Under a drone's belly hangs a camera that a hand tilts from level to straight down; this part carries it. From the tilt axis (x along it, y rearward, z up), the camera case is 29.4 mm wide, with 7 mm trunnions out to x ±21.3, 1.6 mm rubber rings on them and stop lugs of 5.9 mm radius. Separate covers close the bearings from below, each with a 1.4 mm screw at (±18.7, −8.3) and a peg hole at y 8.3. The belly has two bosses for 1.7 mm screws at (±11.5, 32), and four rests at x ±13, y 17.2 and 45, z 17. A board of 30 × 26.2 × 0.8 mm is clamped under the bosses, its top at z 14. It has a downward sensor with a 4.6 mm nose at y 38, an 8 mm flat cable from the camera, and four leads with a 2.9 × 6.6 mm plug. A hand may push the camera with 15 N. Yearly: 200,000.

The camera hangs 32 mm ahead of the screws, so a 15 N push downward bends the part with 480 N·mm. A shallow tub, 34 mm wide and 8.8 mm deep, takes this in its two side walls. At 1 mm thick they have about 13 mm³ each, which gives 19 MPa; ABS yields near 40. They are left whole for that reason, and the leads and their plug leave by a slot of 3.2 × 7.2 mm in the floor.

Two arms run forward to hollow cheeks. Each cheek holds the upper half of a bearing, so the camera drops in from below before its cover goes on. The cheeks' faces stand 1.2 mm from the case, which squeezes the 1.6 mm rings and gives the tilt its friction. A ledge in each cheek stops the lug at level.

Posts in the tub carry the board, and the belly's screws clamp board and tub together. The floor has a hole for the sensor. Sideways pushes need a test. The mould parts along the tilt axis, up the arms and under the tub.

The part in CadQuery (millimetres):

```python
"""Camera mount."""

import math
import cadquery as cq

WALL, RIB, STOUT_WALL = 0.9, 1, 1.1
DRAFT = 1
CLEAR = 1.9
RECESS = 3.5
SMALL_CLEAR = 1.6
SMALL_RECESS = 3
PEG = 1.6
TRUNNION_D = 7
CHEEK_X, CHEEK_STEPS = 15.9, ((21.4, 10.8), (23.1, 8.75), (24.5, 5.85))  # inner face; outer face and radius of each step
CHEEK_SCREW_X, CHEEK_SCREW_Y, CHEEK_SCREW_SEAT = 18.7, 8.3, 1.2
TUB_W, TUB_FRONT, TUB_REAR, TUB_FLOOR, TUB_TOP, ARM_HEEL = 34, 16.2, 46, 8.2, 17, 11.6  # the mount's tub and arms
MOUNT_SCREWS = ((-11.5, 32), (11.5, 32))
WIFI_Z = 13.2
FLOW_Y = 38
LEAD_X, LEAD_Y = 12.6, 24  # where the four leads are soldered
LEAD_WAY = (3.2, 7.2)
LEAD_WAY_Y = LEAD_Y + 0.5
FLEX_X, FLEX_W = -1.6, 8  # the flat cable: 16 ways at 0.5 mm
MODULE_NOSE = 4.6


def lean(height, angle=DRAFT):
    return abs(height) * math.tan(math.radians(angle))


def pin(x, y, root, tip, d, draft=0.5):
    """A boss, peg or core pin along z: d across at its tip, and wider toward its root."""
    start, direction = cq.Vector(x, y, tip), cq.Vector(0, 0, root - tip)
    if not draft:
        return cq.Solid.makeCylinder(d / 2, abs(root - tip), start, direction)
    return cq.Solid.makeCone(d / 2, d / 2 + lean(root - tip, draft), abs(root - tip), start, direction)


def slab(x, y, root, tip, w, l, r=0, draft=0.5):
    """A rib, pad or pocket along z: w by l at its tip, with corners r there, and wider toward its root."""
    more = lean(root - tip, draft)
    outline = cq.Sketch().rect(w + 2 * more, l + 2 * more)
    if r:
        outline = outline.vertices().fillet(r + more)
    plane = cq.Plane((x, y, root), (1, 0, 0), (0, 0, tip - root))
    return cq.Workplane(plane).placeSketch(outline).extrude(abs(tip - root), taper=draft)


def ways(count, pitch):
    return [(k - (count - 1) / 2) * pitch for k in range(count)]


def cheek_form(side, inset):
    """Half a stepped drum on the +x side, above or below the tilt axis; its flat faces lean for draft."""
    inner = CHEEK_X + inset
    profile = [(inner, 0), (inner + lean(CHEEK_STEPS[0][1]), CHEEK_STEPS[0][1] - inset)]
    for (x, r), (_, next_r) in zip(CHEEK_STEPS, [*CHEEK_STEPS[1:], (0, inset)]):
        profile += [(x - inset - lean(r - next_r), r - inset), (x - inset, next_r - inset)]
    return cq.Workplane("XY").polyline(profile).close().revolve(180, (0, 0, 0), (side, 0, 0))


def trunnion_bore():
    return cq.Workplane("YZ").workplane(offset=CHEEK_X - 1).circle(TRUNNION_D / 2 + 0.15).extrude(3)


def cheek(side):
    """Hollow, with half the trunnion's bearing and solid ends for the screw and the peg."""
    front, rear = [
        slab(CHEEK_SCREW_X, s * (CHEEK_SCREW_Y + 1), side * 12, 0, 8, 6.2 if s < 0 < side else 4.8) for s in (-1, 1)
    ]
    ends = front.union(rear).intersect(cheek_form(side, WALL / 2))
    return cheek_form(side, 0).cut(cheek_form(side, STOUT_WALL)).union(ends).cut(trunnion_bore())


def cheek_well():
    return pin(CHEEK_SCREW_X, -CHEEK_SCREW_Y, 12, CHEEK_SCREW_SEAT, SMALL_RECESS)


def arm_cores():
    """Two pins from below take the bulk out of the corners where the arms meet the tub"""
    return [pin(s * TUB_W / 2, TUB_FRONT + 2.4, TUB_FLOOR - 1, WIFI_Z - 1.1, 1.8) for s in (-1, 1)]


radius, middle, length = CHEEK_STEPS[0][1], (TUB_FRONT + TUB_REAR) / 2, TUB_REAR - TUB_FRONT
arm_width = (
    cq.Workplane("XZ")
    .polyline([(CHEEK_X + 0.45, -1), (CHEEK_X + 4.7, -1), (CHEEK_X + 3.4, 16), (CHEEK_X + 0.7, 16)])
    .close()
    .extrude(30, both=True)
)
arm = (
    cq.Workplane("YZ")
    .polyline([
        (0, 0), (ARM_HEEL, 0), (TUB_FRONT - 1, TUB_FLOOR), (TUB_FRONT + 4.5, TUB_FLOOR),
        (TUB_FRONT + 4.4, 15), (11, 15), (0, radius - 0.3),
    ])
    .close()
    .extrude(30)
    .intersect(arm_width)
    .cut(cq.Workplane("YZ").circle(radius - 0.7).extrude(30))
)
# the stop for level
stop = slab(CHEEK_X + 4, 0.7, 11, TRUNNION_D / 2 + 0.4, 8, 1.4).intersect(cheek_form(1, WALL / 2))

mount = (
    cheek(1)
    .union(arm)
    .union(stop)
    .union(pin(CHEEK_SCREW_X, CHEEK_SCREW_Y, 0.1, -0.8, PEG - 0.1, 3))
    .cut(cheek_well())
    .cut(pin(CHEEK_SCREW_X, -CHEEK_SCREW_Y, 3, -1, SMALL_CLEAR, 0))
    .mirror("YZ", union=True)
    .union(slab(0, middle, TUB_FLOOR, TUB_TOP, TUB_W, length, 1.5))
    .cut(slab(0, middle, TUB_TOP + 1, TUB_FLOOR + RIB, TUB_W - 2 * RIB - 0.1, length - 2 * RIB - 0.1, 0.5))
)
for x, y in MOUNT_SCREWS:
    mount = mount.union(pin(x, y, TUB_FLOOR + 0.1, WIFI_Z, RECESS + 2 * RIB))
for s in (-1, 1):  # root the arms, and carry the board's front corners
    mount = mount.union(slab(s * (TUB_W / 2 - 1.6), TUB_FRONT + 2.5, TUB_FLOOR + 0.1, WIFI_Z, 2.6, 3.8))
for x, y in MOUNT_SCREWS:
    mount = mount.cut(pin(x, y, TUB_FLOOR - 1, WIFI_Z - 1, RECESS)).cut(pin(x, y, WIFI_Z + 1, WIFI_Z - 2, CLEAR, 0))
for core in (pin(0, FLOW_Y, TUB_TOP, 0, MODULE_NOSE + 0.8, 0), *arm_cores()):
    mount = mount.cut(core)
# for the cables
mount = mount.cut(slab(FLEX_X, TUB_FRONT, TUB_TOP + 1, WIFI_Z + 1.2, FLEX_W + 1.5, 3))
mount = mount.cut(slab(LEAD_X, LEAD_WAY_Y, WIFI_Z, TUB_FLOOR - 1, *LEAD_WAY, 0.5))
# vents
mount = mount.cut(slab(0, TUB_REAR, TUB_TOP + 1, WIFI_Z, 20, 3))
for x in ways(5, 3.8):
    mount = mount.cut(slab(x, LEAD_Y, TUB_TOP, 0, 2, 9, 0.9))

result = mount
```
